- Drives one track of a pool robot; the same part idles on the other side, without a shaft.
- Axial positions are in mm outward from the robot's centreline.
- Track: 20 mm wide from 172 to 192, 4 mm thick. Inner teeth at 10.625 mm pitch, 3 mm high, 5 mm wide at the root and 3.6 at the tip. Pitch line in the belt's middle; 14 teeth to a turn.
- Bearings: plain plastic bores for a 16 mm hub, 158 to 167.7 inside the track and 192.8 to 200 outside. Both widen outward by their draft: the inner from 16.4 to 16.6 mm, the outer from 16.5 to 16.65.
- Shaft: 10 mm, two flats 7 mm apart, ending at 190. It must slide in freely and carry no track pull.
- 95 rpm both ways, 2.5 N m; 5 N m stalled.
- Runs wet, with sand about. 40,000 a year.

Acetal slides well in wet plastic bearings and keeps its size in water, and moulding forms the teeth and the flatted bore in one shot.

Fourteen teeth at 10.625 mm give a pitch diameter of 47.3 mm, so a stall pulls the track with 5,000 / 23.7 = 211 N. The tooth gaps are 3.4 mm deep and wider than the track's teeth, which leaves room for grit.

A 3 mm flange on the inner side guides the track. Hubs on both sides run in the two bearings, which are meant to carry the track's pull. So the bore has 0.6 mm of play at the shaft's end: it is 10.6 mm round and 7.6 across the flats. With 0.2 mm it would be tighter than the bearings, which have 0.35 to 0.4 at their tightest, and the shaft would hold the pulley on all sides before they do.

A shortfall remains: a driving shaft turns about 5 degrees in the bore until both flats bear, and then holds the pulley across them. Twice in each turn the track pulls square to the flats, and the shaft can then take all of the pull: 2,500 / 23.7 = 105 N, and 211 N in a stall. More play won't cure it. A loose cross-slide block (an Oldham coupling) has no room in a 16 mm hub, and would press on the shaft's flats about 2.4 mm from the axis. At a coefficient of 0.1 its friction would still push on the shaft with 0.1 x 2,500 / 2.4 = 104 N. The lead engineer is to choose: let the shaft take the pull, if the motor's maker confirms that shaft and seals stand it, or make room for another coupling and a larger inner bearing.

The bore's draft makes the flats bear mainly near the shaft's end, and there only on their edges, with 2,500 / 6.5 = 385 N on each and twice that in a stall. When the motor reverses, the shaft swings through about 10 degrees, or 4 mm of track, before it drives again. So a stall and many reversals are to be tested there.

The bore is closed beyond the shaft's end. The pulley can slide 0.3 mm inward before its flange meets the bearing, and with a bore that ended only 0.1 mm beyond the shaft, the shaft would take the end thrust. So the bore runs on to 191, which leaves a floor of 2.5 mm. Between hub and rim stand seven thin ribs instead of solid plastic, which would sink and pull the teeth out of round.

The part in build123d (millimetres):

```python
"""Pulley."""

from functools import cache
from math import atan2, cos, pi, radians, tan
from build123d import *

WALL = 3.0
DRAFT = 1.0
RIB_DRAFT = 0.6
CORNER_R = 1.5
RIB_R = 0.8
ROLLER_X = 170
TOOTH = 2 * ROLLER_X / 32  # pitch of the track's inner teeth; a lug stands on every second one
WHEEL_TEETH = 18
PULLEY_TEETH = 14
WHEEL_R, PULLEY_R = (teeth * TOOTH / (2 * pi) for teeth in (WHEEL_TEETH, PULLEY_TEETH))
TRACK_Y, TRACK_W, TRACK_T = 172, 20, 4  # polyurethane of 55 Shore D: 100 N stretch it by 1 %
TOOTH_GAP = (6.0, 4.0, 3.4)  # mouth, floor, depth
WHEEL_IN, WHEEL_OUT = TRACK_Y - 1, TRACK_Y + TRACK_W + 0.3  # the faces of all wheels
PLATE_Y = WHEEL_OUT + 0.5
PULLEY_HUB = 16
FRAME_IN = 158
DRIVE_SHAFT = 10
DRIVE_FLAT = 3.5
DRIVE_END = 190


def lean(height, angle=DRAFT):
    """How far a drafted wall leans over that height."""
    return abs(height) * tan(radians(angle))


def outline(corners, inset=0.0):
    """A closed wire through corners (x, y) or (x, y, radius), anticlockwise, moved inward by inset."""
    points, turns = [Vector(c[0], c[1]) for c in corners], []
    for k, corner in enumerate(corners):
        before, after = (points[k] - points[k - 1]).normalized(), (points[(k + 1) % len(points)] - points[k]).normalized()
        turn = atan2(before.cross(after).Z, before.dot(after))
        left = Vector(-before.Y - after.Y, before.X + after.X).normalized()
        point, side = points[k] + left * (inset / cos(turn / 2)), 1 if turn > 0 else -1
        if len(corner) > 2 and corner[2]:
            radius = max(corner[2] - side * inset, 0.3)
            run = radius * tan(abs(turn) / 2)
            turns.append((point - before * run, point + left * (side * radius * (1 / cos(turn / 2) - 1)), point + after * run))
        else:
            turns.append((point,))
    edges = []
    for here, there in zip(turns, turns[1:] + turns[:1]):
        edges += [Edge.make_three_point_arc(*here)] if len(here) > 1 else []
        edges.append(Edge.make_line(here[-1], there[0]))
    return Wire(edges)


def anticlockwise(corners):
    area = sum(a[0] * b[1] - a[1] * b[0] for a, b in zip(corners, [*corners[1:], corners[0]]))
    return list(corners) if area > 0 else list(corners)[::-1]


def prism(corners, root, tip, draft=DRAFT, inset=0.0, plane=Plane.XY):
    """A prism that has its outline at the tip and grows by the draft toward the root."""
    base = Face(outline(anticlockwise(corners), inset - lean(tip - root, draft)))
    if not draft:
        return plane * Solid.extrude(base, (0, 0, tip - root)).translate((0, 0, root))
    solid = Solid.extrude_taper(base, (0, 0, abs(tip - root)), draft)
    return plane * (solid if tip > root else solid.mirror(Plane.XY)).translate((0, 0, root))


def slab(x0, x1, y0, y1, root, tip, r=0, draft=DRAFT, inset=0.0, plane=Plane.XY):
    return prism([(x0, y0, r), (x1, y0, r), (x1, y1, r), (x0, y1, r)], root, tip, draft, inset, plane)


def peg(d, root, tip, x=0.0, y=0.0, draft=RIB_DRAFT, plane=Plane.XY):
    """A round boss, or the core pin of a hole: d across at the tip, wider toward the root."""
    base = Plane((x, y, root), x_dir=(1, 0, 0), z_dir=(0, 0, 1 if tip > root else -1))
    if not draft:
        return plane * Solid.make_cylinder(d / 2, abs(tip - root), base)
    return plane * Solid.make_cone(d / 2 + lean(tip - root, draft), d / 2, abs(tip - root), base)


def lead_in(d, face, way, x=0.0, y=0.0, size=0.5):
    """The chamfer at the mouth of a bore that runs from that face up (1) or down (-1)."""
    return Solid.make_cone(d / 2 + size, d / 2 - size, 2 * size, Plane((x, y, face), x_dir=(1, 0, 0), z_dir=(0, 0, way)))


def level(part, z, rank=-1):
    """One of the flat faces at that height, by area: the largest, unless another is asked for."""
    return part.faces().filter_by(Plane.XY).filter_by_position(Axis.Z, z - 0.01, z + 0.01).sort_by(SortBy.AREA)[rank]


def roots(face):
    """The edges round all that stands on a face."""
    return [edge for wire in face.inner_wires() for edge in wire.edges()]


def d_section(d, flat, root, tip, draft=0, both=False):
    """A shaft's end, or its bore, with a flat toward +y or on both sides."""
    return peg(d, root, tip, draft=draft) & slab(-d, d, -flat if both else -d, flat, root, tip, draft=draft)


def toothed_rim(teeth, pitch_radius):
    """The rim that the track's teeth run in; a gap lies at the top and at the bottom."""
    mouth, floor, depth = TOOTH_GAP
    radius = pitch_radius - TRACK_T / 2
    gap = prism([(radius - depth, -floor / 2), (radius + 2, -mouth / 2 - 0.8), (radius + 2, mouth / 2 + 0.8), (radius - depth, floor / 2)], WHEEL_OUT, WHEEL_IN, RIB_DRAFT)
    with BuildPart() as rim:
        add(peg(2 * (radius - lean(TRACK_W + 0.3, RIB_DRAFT)), WHEEL_IN, WHEEL_OUT))
        chamfer(rim.faces().sort_by(Axis.Z)[-1].edges(), 1)
        with PolarLocations(0, teeth, 90):
            add(gap, mode=Mode.SUBTRACT)
        add(peg(2 * (radius - depth - 2), WHEEL_OUT, WHEEL_IN), mode=Mode.SUBTRACT)
    return rim.part


def spokes(count, inner, outer, root, tip):
    with BuildPart() as ribs:
        with PolarLocations(0, count):
            add(slab(inner, outer, -0.7, 0.7, root, tip, draft=RIB_DRAFT))
    return ribs.part


def pulley_bore(grow=0.0):
    """Slides on the shaft's two flats, with more play than the pulley's own two bearings have; it ends further beyond the shaft than the pulley can slide inward."""
    return d_section(DRIVE_SHAFT + 0.6 + 2 * grow, DRIVE_FLAT + 0.3 + grow, FRAME_IN - 1, DRIVE_END + 1 + grow, RIB_DRAFT, both=True)


@cache
def make_pulley():
    """Drives the track on the motor's side, and idles on the other."""
    web = WHEEL_IN - WALL
    with BuildPart() as pulley:
        add([peg(2 * PULLEY_R + 4, web, WHEEL_IN, draft=0), toothed_rim(PULLEY_TEETH, PULLEY_R)])
        add([peg(PULLEY_HUB, web, FRAME_IN), peg(PULLEY_HUB, WHEEL_IN, PLATE_Y + 7)])
        fillet(level(pulley, WHEEL_IN, 0).edges(), CORNER_R)
        fillet(roots(level(pulley, web)), RIB_R)
        add(spokes(7, PULLEY_HUB / 2 - 1, PULLEY_R - 6.2, WHEEL_IN, WHEEL_OUT - 3))
        add([pulley_bore(), lead_in(DRIVE_SHAFT + 1, FRAME_IN, 1), peg(PULLEY_HUB - 6, PLATE_Y + 7, DRIVE_END + 3.5)], mode=Mode.SUBTRACT)
    return pulley.part


result = make_pulley()
```
